The head end of a toy cradle needs a board between its two posts that also closes the top of a row of spindles and carries the cradle's only decoration. Heights are from the board's underside.

- Posts: faces 216 mm apart, 26 mm wide, tops at height 47. Each has two 6 mm bores, 16 deep, at heights 10 and 21 on the board's centre plane.
- Three spindles, 7.9 mm across, at the middle and 56 mm either side; their tops are at height 8. All three must enter together.
- The decoration must not wear off, and can't be printed or painted.
- Load: 90 N at the top edge, square to the board.
- Height up to 67 mm.
- No sharp edges where children reach.
- 5,000 a year.

A shape cut through the wood can't wear off, so the decoration is a heart, 49 mm wide. Outline and heart are routed from the same laminated bamboo board, 16 mm thick. The heart's point keeps a 2.5 mm radius for the cutter.

The top is an arc of 135 mm radius, 67 mm high at the crown. It turns into a hollow curve that meets each post level at 36 mm, 11 mm below the post's top. About 15 mm of wood remains over the heart. If that band took the 90 N alone, it would see about 8 MPa.

Two glued 6 x 30 dowels hold each end. The load at the crown puts 90 x 57/11/2 = 233 N on each upper dowel, about 9 MPa of shear, so this joint should be tested.

The sockets are countersunk to 9.5 mm to lead the spindles in. Rims are eased 1.5 mm, and the ends stay square against the posts.

The part in CadQuery (millimetres):

```python
"""Headboard."""

import math
import cadquery as cq

WIDTH = 268
POST = 26
RAIL_T = 16
EASE = 1.5
END_LENGTH = WIDTH - 2 * POST
SHOULDER_H, CROWN_H, CROWN_R = 36, 67, 135
HEART_Z, LOBE_R, LOBE_X, LOBE_Z, CLEFT_R = 13, 13, 11.5, 25, 2  # point above the underside; lobes from the point
POINT_R = 2.5  # the heart's point keeps the cutter's radius
SOCKET_D = 8
END_PITCH = 56
END_COUNT = 3
SOCKET_DEPTH = 8
SOCKET_MOUTH = 9.5  # the upper sockets are countersunk to lead the spindles in
END_SOCKETS = [(k - (END_COUNT - 1) / 2) * END_PITCH for k in range(END_COUNT)]
DOWEL_D, DOWEL_L = 6, 30  # two in each end of the board
TOP_DOWELS = (10, 21)
TOP_BORE = DOWEL_L / 2


def bore_ends(body, heights, d, depth):
    """The same holes in both ends of a rail."""
    for end in ("<X", ">X"):
        body = (
            body.faces(end)
            .workplane(origin=(0, 0, 0))
            .pushPoints([(0, z) for z in heights])
            .hole(d, depth)
        )
    return body


def bore_upper_sockets(body, xs):
    return (
        body.faces("<Z")
        .workplane(origin=(0, 0, 0))
        .pushPoints([(x, 0) for x in xs])
        .cskHole(SOCKET_D, SOCKET_MOUTH, 90, SOCKET_DEPTH)
    )


def headboard_blank():
    """The crown's arc turns into a hollow one that runs level into each post."""
    half, rise = END_LENGTH / 2, CROWN_H - SHOULDER_H
    share = CROWN_R * 2 * rise / (half**2 + rise**2)
    turn = (half * share, CROWN_H - rise * share)
    hollow_r = CROWN_R * (1 - share) / share
    angle = math.atan2(rise, half)  # half the sweep of the hollow arc
    mid = (half - hollow_r * math.sin(angle), SHOULDER_H + hollow_r * (1 - math.cos(angle)))
    return (
        cq.Workplane("XZ", origin=(0, RAIL_T / 2, 0))
        .moveTo(-half, 0)
        .lineTo(half, 0)
        .lineTo(half, SHOULDER_H)
        .threePointArc(mid, turn)
        .threePointArc((0, CROWN_H), (-turn[0], turn[1]))
        .threePointArc((-mid[0], mid[1]), (-half, SHOULDER_H))
        .close()
        .extrude(RAIL_T)
    )


def heart():
    """Two round lobes, and a tangent from each to the point."""
    flank = math.sqrt(LOBE_X**2 + LOBE_Z**2 - LOBE_R**2)
    slope = math.atan2(LOBE_Z, LOBE_X) - math.atan2(LOBE_R, flank)
    side = (flank * math.cos(slope), HEART_Z + flank * math.sin(slope))
    lobe_z = HEART_Z + LOBE_Z
    cleft = (0, lobe_z + math.sqrt(LOBE_R**2 - LOBE_X**2))
    return (
        cq.Workplane("XZ", origin=(0, RAIL_T / 2, 0))
        .moveTo(0, HEART_Z)
        .lineTo(*side)
        .threePointArc((LOBE_X, lobe_z + LOBE_R), cleft)
        .threePointArc((-LOBE_X, lobe_z + LOBE_R), (-side[0], side[1]))
        .close()
        .extrude(RAIL_T)
        .edges("|Y").edges("<Z").fillet(POINT_R)
        .edges("|Y").edges(">Z").fillet(CLEFT_R)
    )


part = headboard_blank().cut(heart())
part = (
    part.faces("|Y")
    .edges()
    .filter(lambda e: abs(e.Center().x) < END_LENGTH / 2 - EASE)
    .fillet(EASE)
)
part = bore_upper_sockets(part, END_SOCKETS)
part = bore_ends(part, TOP_DOWELS, DOWEL_D, TOP_BORE)

result = part
```
